Two of these form the bridge of a gantry, resting on supports 2,500 mm apart. Each carries up to 550 N at mid-span.

A 400 mm carriage rolls inside over 2,050 mm. Its 30 mm rollers need side tracks 60 mm apart and floor and roof 64 mm apart; a 25 mm wide clamp sticks up through the top. Sockets must reach the roller adjusters 127 mm from each end: through both sides 59 mm above the base, and from below 15 mm to the right of centre, as seen from that end.

Stop blocks, 59.6 mm wide, sit inside, centred 30 mm from each end, with M6 threads in their sides 20 mm apart. End housings, 80 mm square, take M5 screws on a 68 mm square. The supports' clamps hook in 16.8 to 22.8 mm above the base, 60 mm from each end. Switches and a tray get shifted along the outside. 50 a year.

Tracks, hooks and movable fittings all run the full length, so the section should carry them and an extrusion is the natural form. I make it 80 mm square to match the end housings, in 6063-T6, and saw it to 2,620 mm.

The top mouth is 34 mm wide and clears the clamp by 4.5 mm each side. Eight grooves for slot nuts hold switches and tray anywhere, and the lowest side groove takes the clamps' hooks. Behind a groove 2.5 mm of wall remains under the rollers. Four 4.2 mm ports need only tapping at the ends for M5.

The second moment is about 1.3 × 10⁶ mm⁴, so 550 N at mid-span gives 550 × 2,500³/(48 × 70,000 × 1.3 × 10⁶) = 2.0 mm of sag. It shrinks to about 0.2 mm at the ends of the travel, and repeats for a given load and place.

At each end come three 22 mm socket holes, and counterbored M6 holes for the stop block. The sawn rims get a 0.3 mm chamfer, as the rail is too long to tumble.

CAD program (CadQuery, mm):

```python
"""Y rail. X runs along it from one end, Y across and Z up; Y and Z start at the section's centre, 40 above the base."""

import cadquery as cq

SIDES = (-1, 1)
EDGE_BREAK = 0.3  # of cut edges that a hand or a cable meets
RAIL, RAIL_R = 80, 2
Y_RAIL_L = 2620
TRACK_SIDE, TRACK_FLOOR, TRACK_ROOF, RAIL_MOUTH = 30, -30, 34, 34
GROOVE_PITCH, GROOVE_MOUTH, GROOVE_W, GROOVE_LIP, GROOVE_DEPTH = 20, 6.4, 11, 2, 7.5  # for M6 T-slot nuts
PORT_PITCH = 68
SETTING_D, SETTING_BACK = 22, 25  # holes for the socket that sets the eccentrics, with the carriage so far from its buffer
Y_CARRIAGE_L = 400
TREAD_D = 30
ROLLER_PLAY = 0.02
ROLLER_IN = 17
STOP_L = 40
BUFFER_L = 35
Y_STROKE = 1800
Y_SAFETY = 125
Y_HALF = Y_STROKE / 2 + Y_SAFETY
CORE = {5: 4.2}
CLEAR = {6: 6.6}
COUNTERBORE = {6: 11}
PORT_THREAD_DEPTH = 18

ROLLER_REACH = TREAD_D / 2 + ROLLER_PLAY


def rail_section():
    """Eight grooves, four screw ports, and the tracks of the carriage's rollers."""
    room_depth = GROOVE_DEPTH - GROOVE_LIP
    mouth = RAIL / 2 - GROOVE_DEPTH / 2
    room = RAIL / 2 - GROOVE_LIP - room_depth / 2
    rows = (-GROOVE_PITCH, 0, GROOVE_PITCH)
    return (
        cq.Sketch()
        .rect(RAIL, RAIL)
        .vertices()
        .fillet(RAIL_R)
        .push([(0, (TRACK_FLOOR + TRACK_ROOF) / 2)])
        .rect(2 * TRACK_SIDE, TRACK_ROOF - TRACK_FLOOR, mode="s")
        .push([(0, RAIL / 2)])
        .rect(RAIL_MOUTH, 20, mode="s")
        .push([(0, TRACK_FLOOR)])
        .rect(20, 10, mode="s")
        # grooves in the sides
        .push([(s * mouth, y) for s in SIDES for y in rows])
        .rect(GROOVE_DEPTH, GROOVE_MOUTH, mode="s")
        .push([(s * room, y) for s in SIDES for y in rows])
        .rect(room_depth, GROOVE_W, mode="s")
        # grooves in the base
        .push([(s * GROOVE_PITCH, -mouth) for s in SIDES])
        .rect(GROOVE_MOUTH, GROOVE_DEPTH, mode="s")
        .push([(s * GROOVE_PITCH, -room) for s in SIDES])
        .rect(GROOVE_W, room_depth, mode="s")
        .reset()
        .clean()
    )


def ports(d, depth):
    return (
        cq.Workplane("YZ")
        .rect(PORT_PITCH, PORT_PITCH, forConstruction=True)
        .vertices()
        .circle(d / 2)
        .extrude(depth)
    )


length = Y_RAIL_L
Y_STOPS = [length / 2 + s * (Y_HALF + Y_CARRIAGE_L / 2 + BUFFER_L + STOP_L / 2) for s in SIDES]
STOP_BOLTS = (-10, 10)
SETTING_PLACES = [length / 2 + end * (Y_HALF - SETTING_BACK + Y_CARRIAGE_L / 2 - ROLLER_IN) for end in SIDES]

# The rims of the cut ends are broken, those of the screw ports are not
part = (
    cq.Workplane("YZ")
    .placeSketch(rail_section())
    .extrude(length)
    .faces("<X or >X")
    .edges()
    .chamfer(EDGE_BREAK)
)

threads = ports(5, PORT_THREAD_DEPTH)
part = (
    part.cut(ports(CORE[5], length))
    .cut(threads)
    .cut(threads.translate((length - PORT_THREAD_DEPTH, 0, 0)))
)

# Stop bolts and setting holes in the walls
wall = RAIL / 2 - TRACK_SIDE
height = TRACK_ROOF - ROLLER_REACH
stop_points = [(stop + x, 0) for stop in Y_STOPS for x in STOP_BOLTS]
for side in SIDES:
    outside = cq.Workplane(cq.Plane((0, side * RAIL / 2, 0), (1, 0, 0), (0, side, 0)))
    part = (
        part.copyWorkplane(outside)
        .pushPoints(stop_points)
        .cboreHole(CLEAR[6], COUNTERBORE[6], GROOVE_DEPTH, wall)
        .pushPoints(stop_points)
        .cskHole(CLEAR[6], COUNTERBORE[6] + 2 * EDGE_BREAK, 90, wall)
        .pushPoints([(x, -side * height) for x in SETTING_PLACES])
        .cskHole(SETTING_D, SETTING_D + 2 * EDGE_BREAK, 90, wall)
    )

# Setting holes in the floor, beyond the load rollers' run
base = cq.Workplane(cq.Plane((0, 0, -RAIL / 2), (1, 0, 0), (0, 0, -1)))
part = (
    part.copyWorkplane(base)
    .pushPoints([(x, -end * (TRACK_SIDE - ROLLER_REACH)) for x, end in zip(SETTING_PLACES, SIDES)])
    .cskHole(SETTING_D, SETTING_D + 2 * EDGE_BREAK, 90, RAIL / 2 + TRACK_FLOOR)
)

result = part
```
